The travel switch and speed control of a magnetic tank-cutting carriage sit in this cover, which closes the rear of a greased gear room against rain and spent garnet; 300 are needed a year. From the carriage's middle on the wall (x forward, y toward the jet, z outward), it lies on the housing's gasket at z 117, 134 mm wide, from x −113.5 to a 1.5 mm foam strip on the next cover at x −40, squeezed to 1 mm, and closes that cover's motor tunnel, of 33.5 mm radius about z 126. Four M4 holes in the housing hold it, at y ±61.5: at x −47 for cap screws 12 mm long, and at x −107 for pan-head screws 16 mm long. The gears' frame reaches z 118 beneath; at x −80 an M12 switch (y −33) and an M10 potentiometer (y 0, neck 9.5 mm, nut 2.5 mm), each with a 1.5 mm O-ring on its shoulder, pass through a 40 × 69 × 1.5 mm panel, centred on y −15, its ends arcs of 34.5 mm radius and its corners rounded to 10 mm, and a 40 mm square circuit board hangs at z 115 beside them, by holes at x −83, y 21 and 46.

Deck, tunnel end and hanging bosses in one piece suit a sand casting at 300 a year. I use A356 with 4 mm walls and 1.2° of draft, milled below for joint and controls and above for the panel. The ceiling is at z 122, 4 mm over the gears' frame. The tunnel runs on from the seam and is closed off at x −55.

The panel lies flush in a 1.5 mm recess, with 1.5 mm all round for a bead of silicone. That recess would thin the deck to 2.5 mm, so a pad underneath brings it back to 4 round the controls. Wall and panel together are 5.5 mm, which leaves 4 mm of the potentiometer's neck for its 2.5 mm nut.

Each control's O-ring lies in a gland 1.15 mm deep, milled into the pad from below, and is squeezed by 0.35 / 1.5 = 23%.

Two bosses hang 7 mm from the ceiling to carry the board on M3 screws. An ear on the rim takes a clip for the switch's leads.

CAD program (CadQuery, mm):

```python
"""Reducer cover."""

from math import atan, cos, degrees, radians, sin, tan
import cadquery as cq

LENGTH, WIDTH, CORNER_R = 227, 134, 2
END, SIDE = LENGTH / 2, WIDTH / 2
JOINT_Z, DECK_Z = 117, 126
WALL = 5
DRAFT, BOSS_DRAFT, PAD_TAPER = 1.2, 2, degrees(atan(1 / 2))
CAST_R, BLEND_R, PAD_R = 3, 2, 5  # between walls, at the foot of a boss, at a pad's corners
TUNNEL_R, TUNNEL_END, DECK_EDGE_R = 33.5, -55, 1.5
COVER_WALL, RIM = 4, 11
REAR_SEAM = -40
SEAM_GAP = 1
REDUCER_COVER_X = (-LENGTH, REAR_SEAM - SEAM_GAP)
COVER_SCREW_Y, COVER_SCREW_X, TAIL_SCREW_X = 61.5, (107, 57, 43, -33, -47), -107
COVER_SINK_D, COVER_SCREW_SINK = 7.5, 4.5
COVER_HOLE = 4.3  # ISO 273 fine: wherever a cover settles, its seam's foam is squeezed by 23% or more
TAIL_SINK_D, TAIL_SCREW_SINK = 8.5, 2
BLANK_BOSS, BLANK_BOSS_D, BLANK_BOSS_H = (-93, 51), 26, 1.5
PANEL_X, PANEL_Y = -80, -15
PANEL_L, PANEL_W, PANEL_T, PANEL_R, PANEL_MARGIN = 69, 40, 1.5, 10, 1.5
TOGGLE_Y = -33
POT_Y = 0
PANEL_WALL, PANEL_PAD, TOGGLE_HOLE, POT_HOLE = 5.5, (30, 54), 12.2, 10.2
CONTROL_GLAND = 1.15
CONTROL_RINGS = [(TOGGLE_Y, 12, 16), (POT_Y, 10, 14)]  # (y, the ring's bore, its gland)
BOARD_X, BOARD_Y, BOARD_Z = -86.5, 33.5, 115
BOARD_HOLES = [(3.5, y) for y in (-12.5, 12.5)]
SCREW_BOSS_D, SCREW_BOSS_DRAFT = 7.5, 6
SWITCH_CLIP = (-104, -19, JOINT_Z)
CLIP_TAP = 6.5
SHIELD_Z = 185
BOTH = (-1, 1)
ROOF_Z = DECK_Z - COVER_WALL  # the deck's underside


def holes(d, places, z, depth):
    """Round cutters that rise from a height."""
    return cq.Workplane("XY", origin=(0, 0, z)).pushPoints(places).circle(d / 2).extrude(depth)


COVER_SCREWS = [(x, s * COVER_SCREW_Y) for x in COVER_SCREW_X for s in BOTH]
TAIL_SCREWS = [(TAIL_SCREW_X, s * COVER_SCREW_Y) for s in BOTH]
BOARD_SCREWS = [(BOARD_X + x, BOARD_Y + y) for x, y in BOARD_HOLES]


def cover_form(wall):
    """The deck and motor tunnel over the carriage's whole length; with a wall, the hollow beneath them."""
    r, lean = TUNNEL_R - wall, tan(radians(DRAFT))
    crown_y, crown_z = r * cos(radians(BOSS_DRAFT)), DECK_Z + r * sin(radians(BOSS_DRAFT))
    flare = crown_y + (crown_z - JOINT_Z) * tan(radians(BOSS_DRAFT))
    before_tunnel = (
        cq.Workplane(cq.Plane(origin=(TUNNEL_END + wall, 0, DECK_Z), xDir=(0, 1, 0), normal=(1, 0, -lean)))
        .rect(200, 200)
        .extrude(-100)
    )
    tunnel = (
        cq.Workplane("YZ", origin=(-END, 0, 0))
        .moveTo(-flare, JOINT_Z)
        .lineTo(flare, JOINT_Z)
        .lineTo(crown_y, crown_z)
        .threePointArc((0, DECK_Z + r), (-crown_y, crown_z))
        .close()
        .extrude(LENGTH + 10)
        .cut(before_tunnel)
        .faces("<X")
        .edges()
        .filter(lambda e: e.Center().z > JOINT_Z + 1)
        .fillet(CAST_R + 1)
    )
    form = (
        cq.Workplane("XY", origin=(0, 0, JOINT_Z))
        .box(LENGTH + 20, WIDTH, DECK_Z - wall - JOINT_Z, centered=(True, True, False))
        .union(tunnel)
        .faces("|Z")
        .faces(">Z")
        .edges()
        .filter(lambda e: abs(e.Center().y) < SIDE - 1 and abs(e.Center().x) < END)
        .fillet(CAST_R + wall)
    )
    if wall:
        length, width, corner, edge_r = LENGTH - 2 * WALL, WIDTH - 2 * RIM, PAD_R, CAST_R
    else:
        length, width, corner, edge_r = LENGTH, WIDTH, CORNER_R, DECK_EDGE_R
    outline = cq.Sketch().rect(length, width).vertices().fillet(corner)
    sides = (
        cq.Workplane("XY", origin=(0, 0, JOINT_Z))
        .placeSketch(outline)
        .extrude(DECK_Z + TUNNEL_R + 1 - JOINT_Z, taper=DRAFT)
    )
    return (
        form.intersect(sides)
        .edges(cq.selectors.NearestToPointSelector((0, SIDE, DECK_Z)))
        .fillet(edge_r)
    )


def cover_shell(x0, x1):
    """A length of the deck as cast."""
    length = cq.Workplane("XY", origin=(x0, 0, 0)).box(x1 - x0, WIDTH, SHIELD_Z, centered=(False, True, False))
    return cover_form(0).cut(cover_form(COVER_WALL)).intersect(length)


def boss(at, foot_d, top_d, height):
    """A cast boss; a negative height hangs down."""
    return cq.Workplane(
        obj=cq.Solid.makeCone(foot_d / 2, top_d / 2, abs(height), cq.Vector(*at), cq.Vector(0, 0, height))
    )


def panel_recess():
    waist = (
        cq.Workplane("XY", origin=(PANEL_X, PANEL_Y, DECK_Z))
        .rect(PANEL_W + 2 * PANEL_MARGIN, 2 * PANEL_L)
        .extrude(-PANEL_T)
    )
    return (
        cq.Workplane("XY", origin=(PANEL_X, PANEL_Y, DECK_Z))
        .circle(PANEL_L / 2 + PANEL_MARGIN)
        .extrude(-PANEL_T)
        .intersect(waist)
        .edges("|Z")
        .fillet(PANEL_R + PANEL_MARGIN)
    )


def reducer_cover_casting():
    part = (
        cover_shell(*REDUCER_COVER_X)
        .union(boss((*BLANK_BOSS, DECK_Z - 1), BLANK_BOSS_D + 2, BLANK_BOSS_D - 2 * BLANK_BOSS_H, BLANK_BOSS_H + 1))
        .edges(cq.selectors.NearestToPointSelector((*BLANK_BOSS, DECK_Z)))
        .fillet(BLEND_R)
    )

    # Pad for switch and potentiometer, and the board's bosses
    pad = (
        cq.Workplane("XY", origin=(PANEL_X, PANEL_Y, DECK_Z - PANEL_WALL))
        .placeSketch(cq.Sketch().rect(*PANEL_PAD).vertices().fillet(PAD_R))
        .extrude(PANEL_WALL - COVER_WALL + 1, taper=-PAD_TAPER)
    )
    half_x, half_y = PANEL_PAD[0] / 2 + 2, PANEL_PAD[1] / 2 + 2
    part = (
        part.union(pad)
        .edges(
            cq.selectors.BoxSelector(
                (PANEL_X - half_x, PANEL_Y - half_y, ROOF_Z - 0.1),
                (PANEL_X + half_x, PANEL_Y + half_y, ROOF_Z + 0.1),
            )
        )
        .fillet(BLEND_R)
    )
    height = DECK_Z - 1 - BOARD_Z  # they hang from the deck
    foot_d = SCREW_BOSS_D + 2 * tan(radians(SCREW_BOSS_DRAFT)) * height
    for at in BOARD_SCREWS:
        part = (
            part.union(boss((*at, DECK_Z - 1), foot_d, SCREW_BOSS_D, -height))
            .edges(cq.selectors.NearestToPointSelector((*at, ROOF_Z)))
            .fillet(BLEND_R)
        )

    # an ear on the rim for the switch lead's clip
    r = SCREW_BOSS_D / 2
    ear = (
        cq.Workplane("XY", origin=SWITCH_CLIP)
        .moveTo(-SCREW_BOSS_D, -r)
        .lineTo(0, -r)
        .threePointArc((r, 0), (0, r))
        .lineTo(-SCREW_BOSS_D, r)
        .close()
        .extrude(DECK_Z - 1 - JOINT_Z, taper=-BOSS_DRAFT)
    )
    x, y, _ = SWITCH_CLIP
    at_rim = cq.selectors.BoxSelector((x - 5, y - 5, JOINT_Z + 0.5), (x - 0.2, y + 5, ROOF_Z + 0.1))
    at_roof = cq.selectors.BoxSelector((x - 0.2, y - 5, ROOF_Z - 0.1), (x + 5, y + 5, ROOF_Z + 0.1))
    return part.union(ear).edges(at_rim + at_roof).fillet(BLEND_R)


part = reducer_cover_casting()

x0, x1 = REDUCER_COVER_X
for places, d, sink in (
    (COVER_SCREWS, COVER_SINK_D, COVER_SCREW_SINK),
    (TAIL_SCREWS, TAIL_SINK_D, TAIL_SCREW_SINK),
):
    own = [(x, y) for x, y in places if x0 < x < x1]
    part = part.cut(holes(COVER_HOLE, own, JOINT_Z, DECK_Z - JOINT_Z))
    part = part.cut(holes(d, own, DECK_Z - sink, sink + 5))

part = (
    part.cut(panel_recess())
    .cut(holes(TOGGLE_HOLE, [(PANEL_X, TOGGLE_Y)], JOINT_Z, DECK_Z - JOINT_Z))
    .cut(holes(POT_HOLE, [(PANEL_X, POT_Y)], JOINT_Z, DECK_Z - JOINT_Z))
)

# Glands for the controls' O-rings, and the screws of board and clip
for y, _, gland in CONTROL_RINGS:
    part = part.cut(holes(gland, [(PANEL_X, y)], DECK_Z - PANEL_WALL, CONTROL_GLAND))
part = part.cut(holes(3, BOARD_SCREWS, BOARD_Z, 8))
part = part.cut(holes(3, [SWITCH_CLIP[:2]], JOINT_Z, CLIP_TAP))

result = part
```
